Between a robot's force sensor and its pneumatic gripper goes an adapter that centres the gripper and lets it be changed as a unit. Zero is the sensor's face, positive toward the gripper: the sensor has a 12 H7 recess 3 mm deep and four M4 threads on a 48 mm circle, at 60, 120, 240 and 300°, while the gripper's back is 42 mm long on the 0° line and 26 mm wide, with M5 threads 8 mm deep at 15 mm either side of the centre. Further down, the gripper's rubber boot is 34 mm wide, and a key must pass beside it. Fingertips 126 mm from the sensor's face push with up to 50 N sideways and 100 N along the axis. Yearly quantity: 1,500.

The two screw patterns do not match, so the plate is bolted to the gripper first and the pair then goes onto the sensor.

It is a disc 60 mm across and 6 mm thick, with an 11.98 mm spigot 2.5 mm long that centres it in the recess without touching the bottom. Two countersunk M5 screws enter from the sensor's side and lie flush. Four M4 screws enter from the gripper's side, in counterbores 4.2 mm deep that leave a 1.8 mm web. They stand 20.8 mm from the gripper's centre line, so a key passes the 17 mm half width of the boot.

A side push gives 50 × 0.126 = 6.3 N m, light work for four M4 screws and 6061-T6 aluminium, which also spares payload. The disc is turned with its spigot, drilled from both sides and left bare.

CAD program (FreeCAD, mm):

```python
"""Gripper plate. The sensor's face lies at z = -49, and the gripper is below it, toward -z."""

import FreeCAD as App
import Part
from FreeCAD import Vector
from math import cos, radians, sin

SENSOR_LENGTH = 49
GRIPPER_TOP = -55


def polar(r, angle, centre=(0, 0)):
    return centre[0] + r * cos(radians(angle)), centre[1] + r * sin(radians(angle))


CLEARANCE = {4: 4.5, 5: 5.5}
CAP_HEAD = {4: (7, 3)}
SUNK_HEAD = 2.24
SLIP = 0.02


def turned(profile):
    """A revolve of (radius, height) about the z axis."""
    points = [Vector(r, 0, z) for r, z in profile]
    face = Part.Face(Part.makePolygon(points + points[:1]))
    return face.revolve(Vector(0, 0, 0), Vector(0, 0, 1), 360)


edge = 0.4
plate_r = 60 / 2
spigot_r = (12 - SLIP) / 2
spigot_top = 2.5 - SENSOR_LENGTH

plate = turned([
    (0, GRIPPER_TOP),
    (plate_r - edge, GRIPPER_TOP),
    (plate_r, GRIPPER_TOP + edge),
    (plate_r, -SENSOR_LENGTH),
    (spigot_r, -SENSOR_LENGTH),
    (spigot_r, spigot_top - edge),
    (spigot_r - edge, spigot_top),
    (0, spigot_top),
])

tools = []
thickness = -SENSOR_LENGTH - GRIPPER_TOP

# M4 cap screws, with their heads sunk into the underside
head_depth = 4.2
for a in (60, 120, 240, 300):
    x, y = polar(24, a)
    spot = Part.makeCylinder((CAP_HEAD[4][0] + 1) / 2, head_depth + 0.5, Vector(x, y, GRIPPER_TOP - 0.5))
    clear = Part.makeCylinder(CLEARANCE[4] / 2, thickness + 1, Vector(x, y, GRIPPER_TOP - 0.5))
    tools += [spot, clear]

# M5 countersunk screws, from the sensor's side
r = CLEARANCE[5] / 2
sink_r = SUNK_HEAD * 5 / 2
for x in (-15, 15):
    clear = Part.makeCylinder(r, thickness + 1, Vector(x, 0, GRIPPER_TOP - 0.5))
    sink = Part.makeCone(r, sink_r + 0.5, sink_r + 0.5 - r, Vector(x, 0, -SENSOR_LENGTH - (sink_r - r)))
    tools += [clear, sink]

for tool in tools:
    plate = plate.cut(tool)

result = plate.removeSplitter()
Part.show(result)
```
